- Seals a signal lamp under a drone's motor. One gasket lies between the motor mount and the lamp's circuit board, another between board and lens, so one shape must serve both places.
- Datum: the lamp's centre.
- Board and lens foot: 61 x 18 mm with round ends, and two M3 screws 25 mm to either side, which clamp the whole stack.
- Lens: hollow inside over 13.8 x 38.4 mm.
- Mount: a 7 mm hole for the lamp's lead, 6 mm along from the centre.
- LEDs and solder joints in the middle of the board must stay free.
- The board must not be bent by the clamping.
- Sprayed and hosed daily. 2400 a year.

Two screws 50 mm apart have to press a long seal without bending the board, so the rubber must be soft and thin. I take 1 mm EPDM, which stands water and sunlight, and let the stack squeeze each gasket by 0.2 mm.

The outline repeats the board's, 61 x 18 mm, so the edges line up and are easy to check by eye. The window is 11.6 x 36 mm. It leaves the LEDs free, and the lead's hole, which reaches 9.5 mm from the centre, falls inside it. The window is smaller than the lens's hollow on all sides, so the whole foot of the lens rests on rubber, about 2 mm wide along the flanks.

The screw holes are 3.2 mm. Between each and the window 5.4 mm of rubber remain, so water that creeps along a screw does not reach the board's middle. A steel-rule die cuts outline, window and holes in one stroke.

CAD program (FreeCAD, mm):

```python
"""Lamp gasket."""

import FreeCAD as App
import Part
from FreeCAD import Vector

LAMP_L = 61
LAMP_W = 18
LAMP_SCREW = 25
LAMP_GASKET_T = 1
LAMP_WINDOW = (11.6, 36, 4)
LENS_HOLES = [(0, LAMP_SCREW), (0, -LAMP_SCREW)]


def lamp_plate(thickness):
    r = LAMP_W / 2
    y = LAMP_L / 2 - r
    outline = Part.Wire([
        Part.LineSegment(Vector(r, -y, 0), Vector(r, y, 0)).toShape(),
        Part.Arc(Vector(r, y, 0), Vector(0, y + r, 0), Vector(-r, y, 0)).toShape(),
        Part.LineSegment(Vector(-r, y, 0), Vector(-r, -y, 0)).toShape(),
        Part.Arc(Vector(-r, -y, 0), Vector(0, -y - r, 0), Vector(r, -y, 0)).toShape(),
    ])
    plate = Part.Face(outline).extrude(Vector(0, 0, thickness))
    holes = [Part.makeCylinder(1.6, thickness, Vector(x, y, 0)) for x, y in LENS_HOLES]
    return plate.cut(holes)


width, length, radius = LAMP_WINDOW
window = Part.makeBox(width, length, LAMP_GASKET_T, Vector(-width / 2, -length / 2, 0))
corners = [e for e in window.Edges if e.BoundBox.ZLength > LAMP_GASKET_T / 2]
window = window.makeFillet(radius, corners)

result = lamp_plate(LAMP_GASKET_T).cut(window)
Part.show(result)
```
